A dark walnut narwhal, 90 mm long, needs a pair of side fins that stand out against its body, 800 pieces a year. From the point where a fin leaves the chest, its root enters a mortise 3 mm deep, 6.5 mm long and 2.1 mm wide, with corners of radius 0.9; the left and right mortises mirror each other and point 54° downward. Each fin leaves the chest 3.7 mm below the chest's axis. The fins carry nothing, move slowly with the body, may be touched, and have 25 mm of free height below the chest's axis.

Left and right fins can be one part if it is flat and the same on both faces: turned over, it fits the other side. So the fin is a 2 mm beech plate, pale against the walnut, with its sweep only in the outline.

The root is 6.4 mm long and runs 3 mm into the mortise. It has about 0.05 mm of play on each side for glue. The long edges are rounded to 0.9 mm from both faces, which matches the mortise's corners and leaves no sharp rim to touch. The tenon's end stays square, to bottom on the mortise floor.

Outside, the blade sweeps back to about 8 mm behind the root's middle and reaches about 13 mm out. At 54° that is some 11 mm down, or about 14 mm below the chest's axis, inside the free 25 mm. A router cuts it from two sides.

CAD program (OpenSCAD, mm):

```openscad
// Fin.

$fn = 128;

FIN_T = 2;
FIN_R = 0.9;
FIN_ROOT = 6.4;
FIN_TENON = 3;
// [x, y, corner radius]
FIN_CORNERS = [
    [-FIN_ROOT / 2, -FIN_TENON, 0],
    [-FIN_ROOT / 2, 8, 10],
    [10.2, 14.8, 1],
    [FIN_ROOT / 2, 5, 8],
    [FIN_ROOT / 2, -FIN_TENON, 0]
];

function xy(p) = [p[0], p[1]];
function direction(a) = [cos(a), sin(a)];

// Arc that rounds corner p between its neighbours a and b, moved inwards by inset.
// The outline runs clockwise, so its outward normals lie to the left.
function rounded_corner(a, p, b, inset) =
    let (
        e1 = xy(p) - xy(a),
        e2 = xy(b) - xy(p),
        turn = atan2(e1[0] * e2[1] - e1[1] * e2[0], e1 * e2),
        start = atan2(e1[1], e1[0]) + 90,
        n1 = direction(start),
        n2 = direction(start + turn),
        r = turn < 0 ? p[2] : -p[2],
        centre = xy(p) - r * (n1 + n2) / (1 + n1 * n2),
        steps = ceil($fn * abs(turn) / 360)
    )
    [for (i = [0:steps]) centre + (r - inset) * direction(start + turn * i / steps)];

// The root edge stays at the end of the tenon; all other edges move inwards.
function fin_outline(inset) = concat(
    [[-FIN_ROOT / 2 + inset, -FIN_TENON]],
    [for (i = [1:3])
        each rounded_corner(FIN_CORNERS[i - 1], FIN_CORNERS[i], FIN_CORNERS[i + 1], inset)],
    [[FIN_ROOT / 2 - inset, -FIN_TENON]]
);

module fin() {
    steps = ceil($fn / 4);
    flat = FIN_T / 2 - FIN_R;

    // [inset, z] up the rounded edge of the fin
    levels = [
        for (side = [-1, 1], i = [0:steps])
            let (a = 90 * (side < 0 ? i - steps : i) / steps)
            [FIN_R * (1 - cos(a)), side * flat + FIN_R * sin(a)]
    ];
    n = len(fin_outline(0));
    top = (len(levels) - 1) * n;

    polyhedron(
        points = [for (l = levels) for (p = fin_outline(l[0])) [p[0], p[1], l[1]]],
        faces = concat(
            [[for (i = [0:n - 1]) n - 1 - i]],
            [for (k = [0:len(levels) - 2], i = [0:n - 1])
                let (j = (i + 1) % n)
                [k * n + i, k * n + j, (k + 1) * n + j, (k + 1) * n + i]],
            [[for (i = [0:n - 1]) top + i]]
        ),
        convexity = 4
    );
}

fin();
```
